Please design the piece between a small gear motor and a robot's wheel. The datum is the face of the motor's horn; distances run outward.

The horn has a 7.9 mm pilot, 2 mm high, and eight M2 threads on a 16 mm circle, only 2 mm deep. It drives with up to 4.1 N m but must not carry the radial load of a landing. For that a 6804 bearing (20 mm bore, inner ring 23.8 mm outside) sits in a fixed frame from 0.5 to 7.5 mm.

The wheel's seat is at 13 mm. The wheel has a 24.3 mm bore, 9 mm deep, and three 2.9 mm tapping screws on a 33 mm circle that enter from the motor's side, with heads 2.4 mm high. A landing puts 150 N on the tyre, whose middle is at 6.75 mm.

Crews must be able to pull the wheel off by hand in a damp pit. Make 45 a year.

The hub has to run true in a bearing, centre a wheel and come off by hand. It is turned from 6061-T6, with journal and pilot bore in one chucking so that bearing and horn share an axis.

The journal is 19.98 mm over its anodising, a sliding fit in the bearing, and goes in greased: bare aluminium would corrode in the damp and stick in the steel ring. The hub stops on the horn alone: its 23 mm shoulder stays 0.3 mm off the bearing, so the screws can't preload the balls. The tyre's middle lies 2.75 mm from the bearing's, so 150 N tilts the hub by only 0.4 N m.

Eight M2 × 16 screws go through a 14 mm floor and use exactly the horn's 2 mm of thread. At 4.1 N m each shares 64 N. Their heads lie in a 21 mm recess open to the outside; with them out, wheel and hub draw off together.

A 24 mm spigot centres the wheel against a 42 mm flange. The flange is 2.5 mm thick, which leaves 0.6 mm between the wheel screws' heads and the frame.

The model, in build123d:

```python
"""Drive hub. Slides into the 6804 bearing and stops on the wheel servo's horn alone. With the eight screws in its recess out, wheel and hub draw off by hand.

z = 0 is the wheel's seat and z points outward, so the horn's face lies at z = -13."""

import math
from build123d import *

CLEAR = {2: 2.2, 2.5: 2.9, 3: 3.4, 4: 4.3}
SHEET = 2.5
SERVO_D = 44
HORN_H = 2.5
DRIVE_HORN_H = 2
DRIVE_PCD = 16
PITCH_OFFSET = 10  # the two servos of a pitch joint are, as a pair, shifted this far from the robot's centre plane, away from the driven wheel
ARM_DRIVEN = SERVO_D + HORN_H - PITCH_OFFSET  # the robot's centre plane to the inside of the arm on the driven wheel's side
POST_L = 35
POST_SINK = 1
WHEEL_SEAT = 90.5  # the robot's centre plane to the hub flange's face, from which the hub's sizes count
WHEEL_CROWN = 9
HUB_PILOT, HUB_FLANGE, HUB_FLANGE_T, HUB_PCD, HUB_SCREWS, HUB_CHAMFER = 24, 42, 2.5, 33, 3, 0.5
HUB_RECESS, HUB_FLOOR, HUB_SHOULDER, HUB_FLOAT, HUB_BORE, HUB_HOLE = 21, 1, 23, 0.3, 8, 3.2
JOURNAL_D = 19.98
FRAME_FACE = ARM_DRIVEN + SHEET + POST_L - POST_SINK
FRAME_T = 12
FRAME_SLOT = 2.5
DRIVE_HORN_FACE = FRAME_FACE + FRAME_SLOT + DRIVE_HORN_H
HIGH = (Align.CENTER, Align.CENTER, Align.MAX)


def ring(count, pcd, start=0):
    """Points on a pitch circle."""
    turns = [math.radians(start + 360 * k / count) for k in range(count)]
    return [(pcd / 2 * math.cos(t), pcd / 2 * math.sin(t)) for t in turns]


DRIVE_BOLTS, HUB_BOLTS = ring(8, DRIVE_PCD), ring(HUB_SCREWS, HUB_PCD)


def facing(point, way):
    """A place at the point whose z axis points that way."""
    return Location(Plane(origin=point, z_dir=way))


def drill(points, way, d, depth, mode=Mode.SUBTRACT):
    """Holes that enter at the points, in a face that looks that way; with Mode.ADD, bosses under that face."""
    with Locations(*[facing(p, way) for p in points]):
        Cylinder(d / 2, depth, align=HIGH, mode=mode)


def level(spots, z):
    return [(x, y, z) for x, y in spots]


def profile(points):
    """Half the section of a round piece, as (radius, z)."""
    with BuildSketch(Plane.XZ) as half:
        Polygon(*points, align=None)
    return half.sketch


HUB_END, HUB_STEP = DRIVE_HORN_FACE - WHEEL_SEAT, FRAME_FACE + FRAME_T + HUB_FLOAT - WHEEL_SEAT

journal, c = JOURNAL_D / 2, HUB_CHAMFER
with BuildPart() as part:
    revolve(profile([(HUB_BORE / 2, HUB_END), (journal - 0.3, HUB_END), (journal, HUB_END + 0.3), (journal, HUB_STEP), (HUB_SHOULDER / 2, HUB_STEP),
                     (HUB_SHOULDER / 2, -HUB_FLANGE_T), (HUB_FLANGE / 2, -HUB_FLANGE_T), (HUB_FLANGE / 2, 0), (HUB_PILOT / 2, 0), (HUB_PILOT / 2, WHEEL_CROWN - c),
                     (HUB_PILOT / 2 - c, WHEEL_CROWN), (HUB_RECESS / 2, WHEEL_CROWN), (HUB_RECESS / 2, HUB_FLOOR), (HUB_BORE / 2, HUB_FLOOR)]), Axis.Z)
    drill(level(DRIVE_BOLTS, HUB_FLOOR), (0, 0, 1), CLEAR[2], HUB_FLOOR - HUB_END)
    drill(level(HUB_BOLTS, 0), (0, 0, 1), HUB_HOLE, HUB_FLANGE_T)

result = part.part
```
